- 2,000 a year are needed of the part that closes the top of a handheld gauge's two-part aluminium case, ties the halves together and carries the aerial socket.
- Datum: centre of the case, x across, y to the back, z = 0 on the seat.
- Pocket: 62 x 52 mm, corner radius 3, 3.4 mm deep. The part stays below the rim.
- Four M2.5 threads at x = ±27.5, y = ±22.5, two in each half. The halves can sit 0.15 mm out of line sideways.
- Aerial socket at (−24.5, 0), fitted from below: thread 6.35 mm across and 10 mm long, with a flat 2.7 mm from its axis facing −x. A 0.5 mm washer and 1.8 mm nut go on top; at least 5.5 mm of thread must stay free. The socket must not turn when an aerial is screwed on.
- Foam pads under it press on the battery and main board, both 1.1 mm below the seat.
- Load: 50 N sideways on one half, at worst all on one screw.
- It screens the circuits from the aerial. Indoor use, carried in a tool bag.

Everything this part meets lies on two parallel faces, so a flat plate does the job. I laser cut it from 5052-H32 sheet, which needs no tool at 2,000 a year. Being metal, it also continues the case's screen between aerial and circuits.

The aerial thread sets the thickness. With 2 mm of plate, 10 − 2 − 0.5 − 1.8 leaves 5.7 mm free; a 3 mm plate would leave 4.7 mm, too little. Strength does not call for more: 50 N on a 2.5 mm screw in 2 mm of plate is 10 MPa. The plate also lies 1.4 mm below the rim.

The outline is 61.6 x 51.6 mm with 2.8 mm corners, 0.2 mm clear of the pocket all round. The four screw holes are 3 mm, so each screw has 0.25 mm of play to take up the 0.15 mm between the halves.

The socket's hole is 6.5 mm across with a flat 2.8 mm from its centre. That flat stops the socket from turning. The underside stays plain for the foam pads. The plate is tumbled to deburr it and left bare, since anodising would insulate it from the case.

The model, in CadQuery:

```python
"""Top plate."""

import math

import cadquery as cq

CASE_W = 64
CASE_D = 54
PORT_INSET = 4.5
RIM = 1
RIM_R = 3
PLATE_T = 2
PLATE_PLAY = 0.2
PLATE_HOLE = 3
SMA_AT = (-24.5, 0)
SMA_HOLE = 6.5
SMA_FLAT, FLAT_PLAY = 2.7, 0.1
PORT_X, PORT_Y = CASE_W / 2 - PORT_INSET, CASE_D / 2 - PORT_INSET


def plate_blank():
    inset = RIM + PLATE_PLAY
    return (
        cq.Workplane("XY")
        .rect(CASE_W - 2 * inset, CASE_D - 2 * inset)
        .extrude(PLATE_T)
        .edges("|Z")
        .fillet(RIM_R - PLATE_PLAY)
        .faces(">Z")
        .workplane(origin=(0, 0, PLATE_T))
        .rarray(2 * PORT_X, 2 * PORT_Y, 2, 2)
        .hole(PLATE_HOLE)
    )


def keyed_hole(d, flat):
    """Its flat stops a threaded neck from turning."""
    x = -flat - FLAT_PLAY
    y = math.sqrt((d / 2) ** 2 - x**2)
    return (
        cq.Workplane("XY")
        .moveTo(x, -y)
        .threePointArc((d / 2, 0), (x, y))
        .close()
        .extrude(PLATE_T)
    )


plate = plate_blank().cut(keyed_hole(SMA_HOLE, SMA_FLAT).translate((*SMA_AT, 0)))

result = plate
```
